- Output flange of a palletizing robot: tools bolt on below, the last reducer above.
- Datum: the tool face; heights run up to the reducer.
- Tool face to ISO 9409-1-125-6-M10: 160 mm across, 80 H7 centring bore, six M10 threads on a 125 mm circle, one 10 H7 dowel hole on the same circle.
- Reducer face at 26 mm, with a 72 mm bore for centring and twelve M8 threads on a 140 mm circle, 36° and 24° apart by turns.
- A cable tube of 48 mm is pressed in from the reducer's side and leads air and signals through.
- Used grease must drain from the reducer here.
- Load: 185 kg with the tool, and 1,200 N m of turning torque at peak.
- 800 a year, in dusty halls.

With both faces given, the job is to fit three sets of holes into 26 mm of steel. C45 hollow bar is turned in line, so the 80 mm tool bore, the 72 mm spigot and the 48 mm tube seat run true to each other. Steel also keeps the M10 threads sound through many tool changes.

The twelve M8 screws go in from the tool face. Their heads are sunk 9 mm, so tools sit flat, and 17 mm of steel stays under them. At about 30 kN each they hold 12 × 30 × 0.15 × 0.07 = 3.8 kN m by friction, three times the peak. They lie 18° to either side of the M10 holes.

For the grease, a 6 mm hole drops from the spigot's face, 30 mm off the axis, and meets a cross hole from the rim. That one is tapped M10 for a plug.

The part in build123d (millimetres):

```python
"""Tool flange."""

import math
from collections import namedtuple
from build123d import *

UP, DOWN = Vector(0, 0, 1), Vector(0, 0, -1)
LEFT = Vector(0, 1, 0)
FRONT, BACK = Vector(1, 0, 0), Vector(-1, 0, 0)
ORIGIN = Vector(0, 0, 0)
PITCH = {4: 0.7, 5: 0.8, 6: 1, 8: 1.25, 10: 1.5, 12: 1.75, 16: 2, 20: 2.5, 32: 1.5}
TAP_DRILL = {4: 3.3, 5: 4.2, 6: 5, 8: 6.8, 10: 8.5, 12: 10.2, 16: 14, 20: 17.5, 32: 30.5}
CLEARANCE = {4: 4.5, 5: 5.5, 6: 6.6, 8: 9, 10: 11, 12: 13.5, 16: 17.5, 20: 22}
COUNTERBORE = {4: 8, 5: 10, 6: 11, 8: 14, 10: 17.5, 12: 20, 16: 26, 20: 33}
Bore = namedtuple("Bore", "name spots out d depth cored lead paired", defaults=(0, 0, False))  # flat-floored; a seat has a lead-in, and a paired one is finished in line with its mate
Spigot = namedtuple("Spigot", "name spots out d depth outside lead")
Groove = namedtuple("Groove", "name spots out d width bore lead", defaults=(0,))  # with a lead-in: a seat that is bored from behind
Land = namedtuple("Land", "name spots out width height depth")  # a rectangular face, cut down to the spots from that far out
Holes = namedtuple("Holes", "name spots out d depth thread full reamed", defaults=(0, 0, False))
Round = namedtuple("Round", "start outside inside", defaults=((),))  # steps of (diameter, z at which it ends)
Taper = namedtuple("Taper", "d end")  # a step that is a cone from the one before it to the one after
Ring = namedtuple("Ring", "bore d width")


def polar(radius, degrees):
    return radius * math.cos(math.radians(degrees)), radius * math.sin(math.radians(degrees))


def facing(at, out):
    out = Vector(out)
    return Plane(at, x_dir=FRONT if abs(out.X) < 1e-6 else LEFT if abs(out.Y) < 1e-6 else UP.cross(out), z_dir=out)


def evenly(count, first=0):
    return [first + 360 * k / count for k in range(count)]


def circle_of(at, out, d, angles):
    return [facing(at, out).from_local_coords(polar(d / 2, a)) for a in angles]


def tapped(name, spots, out, m, full, depth=0):
    return Holes(name, spots, out, TAP_DRILL[m], depth or full + 3 * PITCH[m], m, full)


def drilled(name, spots, out, m, wall):
    return Holes(name, spots, out, CLEARANCE[m], wall + 1)


def sunk(name, spots, out, m, wall, depth):
    return [Bore(name + " heads", spots, out, COUNTERBORE[m], depth), drilled(name, spots, out, m, wall)]


FLANGE_DROP = 159
SLIP = 0.04  # off a shaft or spigot that slides into its bore
J4_SEAL = Ring(50, 65, 8)
Reducer = namedtuple("Reducer", "d case flange_d flange case_bolts carrier_bolts output disc holder bearing pin_circle pins pin_d throw module sun planet gear bore eccentric")
Bolts = namedtuple("Bolts", "circle angles m")
J4_REDUCER = Reducer(180, (5, 68), 222, (5, 63), Bolts(204, evenly(12, -60)[:-1], 8), Bolts(140, evenly(6, 12) + evenly(6, 48), 8),
                     22, 12, 14, 6, 170, 40, 6, 1.2, 1.25, 54, 36, 10, 72, 28)
J4_CARRIER_Z = -133
TOOL_BOLTS, TOOL_PILOT, TOOL_DOWEL = Bolts(125, evenly(6, 30), 10), 80, 10  # ISO 9409-1-125-6-M10


def polygon(corners):
    """A face through (x, y) corners; a third figure rounds that corner."""
    with BuildSketch() as sketch:
        with BuildLine():
            Polyline([p[:2] for p in corners], close=True)
        make_face()
        for radius in {p[2] for p in corners if len(p) > 2 and p[2]}:
            fillet([sketch.vertices().sort_by_distance(p[:2])[0] for p in corners if p[2:] == (radius,)], radius)
    return sketch.sketch


def spun(profile, at=ORIGIN, out=UP):
    """A solid of revolution through (radius, height) corners."""
    with BuildPart() as body:
        with BuildSketch(Plane.XZ):
            add(polygon(profile))
        revolve(axis=Axis.Z)
    return body.part if (at, out) == (ORIGIN, UP) else facing(at, out) * body.part


def cutter(cut):
    """What one machined feature takes away, below its mouth at the origin, or for a land above its face there."""
    if isinstance(cut, Land):
        return block(-cut.width / 2, cut.width / 2, -cut.height / 2, cut.height / 2, 0, cut.depth)
    r = cut.d / 2
    if isinstance(cut, Groove):
        mouth = [(r, cut.lead - cut.width), (r + cut.lead, -cut.width)] if cut.lead else [(r, -cut.width)]
        return spun([(0, 0), (r, 0), *mouth, (0, -cut.width)])
    if isinstance(cut, Spigot):
        return spun([(r - cut.lead, 0), (cut.outside / 2, 0), (cut.outside / 2, -cut.depth), (r, -cut.depth), (r, -cut.lead)])
    if isinstance(cut, Bore):
        mouth = [(r + cut.lead, 0), (r, -cut.lead)] if cut.lead else [(r, 0)]
        return spun([(0, 0), *mouth, (r, -cut.depth), (0, -cut.depth)])
    mouth = [(cut.thread / 2, 0), (cut.thread / 2, -cut.full), (r, -cut.full)] if cut.thread else [(r, 0)]
    return spun([(0, 0), *mouth, (r, -cut.depth), (0, -cut.depth - 0.6 * r)])


def contour(start, steps, side, chamfer=0.8, root=0.4):
    """(radius, z, corner radius) along a turned outside (side 1) or inside (-1): edges chamfered, roots as the tool's nose leaves them."""
    points, z = [], start
    for k, (d, end) in enumerate(steps):
        if d and not isinstance(steps[k], Taper):
            rises = [math.inf if n in (-1, len(steps)) else 0 if isinstance(steps[n], Taper) else side * (d - steps[n][0]) / 2 for n in (k - 1, k + 1)]
            sharp = max(rises) < 0 or side < 0 and d < 20  # a groove, or a drilled hole
            for level, way, rise in zip((z, end), (1, -1), rises):
                c = min(chamfer, rise / 2)
                points += [(d / 2, level, 0)] if sharp else [(d / 2 - side * c, level, 0), (d / 2, level + way * c, 0)][::way] if rise > 0 else [(d / 2, level, root)]
        z = end
    return points


def turned(size):
    """A stepped round piece."""
    end = size.outside[-1][1]
    with BuildPart() as piece:
        add(spun([(0, size.start), *contour(size.start, size.outside, 1), (0, end)]))
        if size.inside:
            bore = contour(size.start, size.inside, -1)
            add(spun([(0, bore[0][1]), *bore, (0, bore[-1][1])]), mode=Mode.SUBTRACT)
    return piece.part


def block(x0, x1, y0, y1, z0, z1, radius=0, along=Axis.Z):
    with BuildPart() as body:
        with Locations((x0, y0, z0)):
            Box(x1 - x0, y1 - y0, z1 - z0, align=Align.MIN)
        if radius:
            fillet(body.edges().filter_by(along), radius)
    return body.part


def bolt_circle(at, out, bolts):
    """Angles count about +y or +z, whichever way the holes are entered."""
    return circle_of(at, LEFT if out.Y else UP, bolts.circle, bolts.angles)


FLANGE_THICKNESS = J4_CARRIER_Z + FLANGE_DROP
TOOL_FLANGE = Round(0, [(160, FLANGE_THICKNESS), (J4_REDUCER.bore - SLIP, FLANGE_THICKNESS + 5)], [(TOOL_PILOT, 8), (J4_SEAL.bore - 2, FLANGE_THICKNESS + 5)])
TOOL_FLANGE_SINK = 9
J4_OUTLET = Vector(-30, 0, 16)  # where the two drillings of the grease outlet meet
TOOL_FLANGE_CUTS = [*sunk("carrier screws", bolt_circle(ORIGIN, DOWN, J4_REDUCER.carrier_bolts), DOWN, 8, FLANGE_THICKNESS, TOOL_FLANGE_SINK),
                    tapped("tool screws", bolt_circle(ORIGIN, DOWN, TOOL_BOLTS), DOWN, TOOL_BOLTS.m, 16),
                    Holes("tool dowel", [FRONT * TOOL_BOLTS.circle / 2], DOWN, TOOL_DOWEL, 12, reamed=True),
                    Holes("grease way", [Vector(J4_OUTLET.X, 0, FLANGE_THICKNESS + 5)], UP, 6, FLANGE_THICKNESS + 5 - J4_OUTLET.Z),
                    tapped("J4 grease outlet", [Vector(-80, 0, J4_OUTLET.Z)], BACK, 10, 14, 80 + J4_OUTLET.X)]
blank = turned(TOOL_FLANGE)
cuts = TOOL_FLANGE_CUTS

with BuildPart() as piece:
    add(blank, clean=False)
    add([facing(spot, cut.out) * tool for cut, tool in zip(cuts, map(cutter, cuts)) for spot in cut.spots], mode=Mode.SUBTRACT)

result = piece.part
```
